Labs clamp their sample chamber to the side of a pumping station. We need the port at the end of the station's level inlet tube.

- Chamber side: standard KF50, with centring ring and clamp. Rim 75 x 3 mm, recess 52.2 mm, back at 15°.
- Tube side: a 304L tube, 50 mm outside with a 1.5 mm wall, cut square. The joint must be permanent, leak-tight and smooth inside.
- The clamp has to open and close freely behind the rim.
- Load: a 5 kg chamber, centred 126 mm beyond the tube's end, so 5 x 9.81 x 0.126 = 6.2 N·m at the joint.
- Clean vacuum, below 1e-7 mbar; room at 5 to 35 °C.
- The sealing face must stay flat through assembly.
- 500 a year, with machining and TIG welding in house and no special tools.

One end is fixed by the KF50 standard and the other by the tube, so what I choose is the piece between.

I give it a stub with the tube's own section, 50 mm outside and 47 mm inside. The two ends butt with equal walls, so the weld can go right through and leave the bore smooth. The stub runs plain for about 6 mm before the 15° back begins, and the tube goes on at the same width, so the clamp has its room. The seam lies only 12 mm from the sealing face, so that face's flatness is to be checked after welding.

A 50 x 1.5 mm tube has a section modulus of 2,690 mm³, so the chamber's 6.2 N·m gives about 2.3 MPa.

All of it is round, and the recess is an open step in the bore, so the lathe makes the whole part from bar. The grade is 304L, to match the tube for welding. It is vacuum cleaned after welding.

The model, in FreeCAD:

```python
"""KF50 flange."""

from math import radians, tan
import FreeCAD as App
import Part
from FreeCAD import Vector

KF = {16: (30, 17.2), 25: (40, 26.2), 50: (75, 52.2)}  # ISO 2861: rim, recess
KF_RIM = 3
KF_RECESS = 2.5
KF_TAPER = tan(radians(15))
TUBE_D = 50
TUBE_WALL = 1.5
WIDE_L = 12


def turned(*points):
    """Revolves a half section given as (diameter, z)."""
    half = [Vector(d / 2, 0, z) for d, z in points]
    face = Part.Face(Part.makePolygon(half + half[:1]))
    return face.revolve(Vector(0, 0, 0), Vector(0, 0, 1), 360)


def kf_flange(size, tube, inside, length):
    """KF flange on a tube that starts at z = 0; its face looks up."""
    rim, recess = KF[size]
    back = length - KF_RIM
    return turned((inside, 0), (tube, 0), (tube, back - (rim - tube) / 2 * KF_TAPER), (rim, back), (rim, length),
                  (recess, length), (recess, length - KF_RECESS), (inside, length - KF_RECESS))


size = 50
tube = TUBE_D
length = WIDE_L

flange = kf_flange(size, tube, tube - 2 * TUBE_WALL, length)

result = flange
Part.show(result)
```
